This is the top of a clamp stand, welded to a 100 mm square column whose middle is the datum. It carries a size 15 guide rail, 140 mm long with M4 screws 120 mm apart, whose middle lies 33 mm to one side and 10 mm toward the workpiece, and a welded post, 56 mm wide and 15 mm thick, that begins 65 mm out on the far side, centred 32 mm to the other side. The clamp's roller lifts with up to 800 N, 116 mm toward the workpiece, whose flank stands 110 mm from the datum; the rail needs a flat seat, and of the 200 stands a year half are mirror images.

Rail and post set the outline: 155 x 164 mm. Along the rail that is 15 mm for the post, 5 mm of gap, 140 mm of rail and 2 mm at either end, and it stops 28 mm short of the workpiece.

The plate is 12 mm S235, laser-cut. The M4 threads go right through it. One hole of each set comes out 50 mm from the datum, right over the tube's outer face, where the column's weld would run into a finished thread. All four are therefore drilled and tapped after welding, in the same clamping as the rail's seat. The drill goes 3 mm past the plate's underside, at those two into tube and weld, so that the tap has room to run out. The rail lies over the column, so the roller's tilting load, 800 x 0.116 = 93 Nm, goes almost straight down into the tube.

Welding warps a plate like this. The rail's seat, 24 mm wide and 1 mm deep, is therefore milled afterwards, across the whole table so that the cutter runs out at both ends.

Two sets of rail holes, 20 mm apart, serve both hands: for the mirror image the same table is turned by 180°.

The part in CadQuery (millimetres):

```python
"""Short table."""

import cadquery as cq

JIG_T = 12
STATION_Y = -300
STATIONS = ((145, 112, 1), (780, 758, -1))  # middle of the stand, middle of the jaw, side of the cylinder
RAIL_SEAT = (24, 1)
GUIDE_Y = -290

station = 0
length = 155

(middle, jaw, _), (width, depth) = STATIONS[station], RAIL_SEAT

plate = (
    cq.Workplane("XY")
    .rect(length, 164)
    .extrude(JIG_T)
    .edges("|Z")
    .chamfer(8)
)

# M4, for either hand; made after welding, as the drill runs on into tube and weld
tapped = [(jaw - middle, s * (GUIDE_Y - STATION_Y) + v) for s in (-1, 1) for v in (-60, 60)]
plate = plate.cut(cq.Workplane("XY").pushPoints(tapped).circle(4 / 2).extrude(JIG_T))

# the rail's seat, milled after welding
seat = (
    cq.Workplane("XY", origin=(jaw - middle, 0, JIG_T))
    .rect(width, 188)
    .extrude(-depth)
)

result = plate.cut(seat)
```
